Four uprights hold the roof of an open-sided delivery robot; this is one of them, and all should be the same piece. That makes 160 a year.

Heights are from the deck's top. The roof plate's underside is at 490. Each plate has one 6.6 mm hole on the post's axis, and an M6 x 16 screw that reaches 11 mm beyond the plate.

Two outer covers sit against opposite faces, 30 mm apart, and are drawn together by 4.2 mm screws that cross the post through its axis at 105 and 396. On the side toward the bay, a sheet liner lies 15 mm from the axis. It is held by M5 screws at about 75 and 425, which must allow some shift in height.

Someone leaning on the roof pushes each post sideways with 50 N. The robot is already heavy, so save grams.

The covers ask for 30 mm between faces and the liner wants screws that can shift, and a slotted 30 x 30 profile gives both. I take the light section in 6063-T6 with 6 mm slots. Slot nuts hold the liner at any height, with no drilling.

The post is sawn to 490 mm. The profile's own 5 mm core hole is tapped M6, 18 mm deep, at each end, so one screw through each plate fixes it, with no brackets. Leaning gives 50 N x 245 mm = 12 N m at each end. The post's edge is 15 mm from its axis, so the screw sees about 820 N, which 11 mm of thread holds easily.

Two 4.5 mm holes cross the post at 105 and 396 for the covers' screws. Powder coat matches it to the rest of the frame. A solid post would weigh more and still need all these threads. A welded one, of 30 x 30 x 2 aluminium tube with a threaded plug in each end, would weigh about 350 g against this post's 470 g. I give up those 120 g for a post that is only sawn, drilled and tapped, and for liner nuts that slide.

CAD program (build123d, mm):

```python
"""Body post."""

from build123d import *

PLATE_T = 5
DECK_Z = 370
CEILING_Z = 865
DECK_TOP = DECK_Z + PLATE_T
PROFILE = 30  # 30 x 30 light profile, slot 6
PROFILE_CORE, PROFILE_CELL, PROFILE_CELL_AT = 5, 4.4, 11.6
CORNER_SCREWS_Z = (480, 771)
CLEARANCE = {3: 3.4, 4: 4.5, 5: 5.5, 6: 6.6, 8: 9.0}
X, Y, Z = Vector(1, 0, 0), Vector(0, 1, 0), Vector(0, 0, 1)
CUT = Mode.SUBTRACT
ON_END = (Align.CENTER, Align.CENTER, Align.MIN)


def across(axis, at):
    """The sketch plane across an axis: (y, z) across x, (x, z) across y, (x, y) across z."""
    return {"x": Plane.YZ.offset(at), "y": Plane.XZ.offset(-at), "z": Plane.XY.offset(at)}[axis]


def outline(corners):
    """A sketch through corners (u, v), or (u, v, radius) where they are rounded."""
    with BuildSketch() as sketch:
        Polygon(*[corner[:2] for corner in corners], align=None)
        for u, v, radius in [corner for corner in corners if len(corner) == 3]:
            fillet(sketch.vertices().sort_by_distance((u, v, 0))[0], radius)
    return sketch.sketch


def prism(axis, start, end, shape, mode=Mode.ADD):
    sketch = outline(shape) if isinstance(shape, list) else shape
    extrude(across(axis, start) * sketch, amount=end - start, dir={"x": X, "y": Y, "z": Z}[axis], mode=mode)


def seats(way, points):
    return [Plane(point, z_dir=way).location for point in points]


def four(*points):
    return [(sx * x, sy * y) for x, y in points for sy in (-1, 1) for sx in (-1, 1)]


def bosses(diameter, length, way, points, mode=Mode.ADD):
    with Locations(*seats(way, points)):
        Cylinder(diameter / 2, length, align=ON_END, mode=mode)


def holes(diameter, depth, way, points):
    bosses(diameter, depth, way, points, CUT)


def profile_section():
    """The outline of the 30 x 30 profile with its four slots."""
    half = PROFILE / 2
    side = [(3.1, half), (3.1, half - 3), (8.2, half - 3), (8.2, half - 5.5), (3.9, half - 9.8)]
    side = [(half - 1, half)] + side + [(-u, v) for u, v in side[::-1]] + [(1 - half, half)]
    return [(u * c - v * s, u * s + v * c) for c, s in ((1, 0), (0, 1), (-1, 0), (0, -1)) for u, v in side]


def profile_cells():
    """The hollows in its corners."""
    return [[(x + u * PROFILE_CELL / 2, y + v * PROFILE_CELL / 2) for u, v in ((1, 1), (-1, 1), (-1, -1), (1, -1))] for x, y in four((PROFILE_CELL_AT, PROFILE_CELL_AT))]


length = CEILING_Z - DECK_TOP
with BuildPart() as profile:
    prism("z", 0, length, profile_section())
    for cell in profile_cells():
        prism("z", 0, length, cell, CUT)
    holes(PROFILE_CORE, length, Z, [(0, 0, 0)])
    holes(6, 18, Z, [(0, 0, 0)])
    holes(6, 18, -Z, [(0, 0, length)])
    holes(CLEARANCE[4], PROFILE, X, [(-PROFILE / 2, 0, z - DECK_TOP) for z in CORNER_SCREWS_Z])

result = profile.part
```
